Needed: 400 swivels a year that fix a steering wire to a servo's plastic arm and let its length be trimmed.

Datum: the arm's near face, with distances away from the arm counted as negative.

- Arm: 2.0 mm thick, with a 2.0 mm hole.
- Wire: 1.2 mm spring steel, crossing the hole's axis at -2.8 mm.
- Swivel angle: ±20°, with as little play as will turn freely.
- Behind the arm: 4.4 mm of room to the servo's case.
- It must stay in the arm in flight, yet come out again for service.
- The wire must not slip at 24 N. It is released and set with a hex key from the side away from the arm.
- Damp air.

The wire has to be gripped hard, yet the whole must swivel in plastic. One turned piece does both: a 4.8 mm barrel for the wire and a thin pin for the arm. Stainless 303 cuts cleanly in small threads and stands the damp.

The wire passes through a 1.25 mm cross hole. An M2 screw in the barrel's end presses on it. To hold 24 N with a friction of 0.15 on two sides, it must press with about 80 N, which an M2 screw gives easily. The barrel leaves 1.4 mm of wall round the thread.

The pin is 1.97 mm thick, for 0.03 mm of play in the arm. A DIN 6799 clip holds it there and comes off again. The barrel ends 0.2 mm before the arm, and the clip's groove begins 0.1 mm behind it, so nothing pinches. The pin ends 1.6 mm behind the arm, well short of the servo. A blind drill hole ends inside the barrel and leaves the pin solid.

The model, in CadQuery:

```python
"""Rod clamp. A barrel that pivots in the servo arm; an M2 screw in its end clamps the pushrod.
The origin is in the middle of that end, and z runs toward the arm, whose near face is at z = 6.8."""

import cadquery as cq

ROD_U = 4
CLAMP_D, CLAMP_L, CLAMP_PIN, CLAMP_GROOVE = 4.8, 6.6, 3.8, 8.9  # rod clamp
CLAMP_THREAD, CLAMP_DRILL, CLAMP_CHAMFER, CLIP_D, CLIP_W = 4.2, 5, 0.2, 1.5, 0.5  # M2; the groove takes a DIN 6799 clip
SNUG, ARM_HOLE, WIRE_HOLE = 0.03, 2, 1.25  # the pin's play in the arm, the arm's hole and the wire's hole
CLAMP_PIN_D = ARM_HOLE - SNUG

clamp = (
    cq.Workplane("XY")
    .circle(CLAMP_D / 2)
    .extrude(CLAMP_L)
    .faces(">Z")
    .workplane()
    .circle(CLAMP_PIN_D / 2)
    .extrude(CLAMP_PIN)
    .faces(">Z")
    .edges()
    .chamfer(CLAMP_CHAMFER)
)
groove = (
    cq.Workplane("XY", origin=(0, 0, CLAMP_GROOVE))
    .circle(CLAMP_PIN_D)
    .circle(CLIP_D / 2)
    .extrude(CLIP_W)
)
screw_hole = (
    cq.Workplane("XZ")
    .polyline([
        (0, 0),
        (1, 0),
        (1, CLAMP_THREAD),
        (0.8, CLAMP_THREAD),
        (0.8, CLAMP_DRILL),
        (0, CLAMP_DRILL + 0.48),
    ])
    .close()
    .revolve(360, (0, 0, 0), (0, 1, 0))
)
wire_hole = (
    cq.Workplane("XZ", origin=(0, 0, ROD_U))
    .circle(WIRE_HOLE / 2)
    .extrude(CLAMP_D, both=True)
)

result = clamp.cut(groove).cut(screw_hole).cut(wire_hole)
```
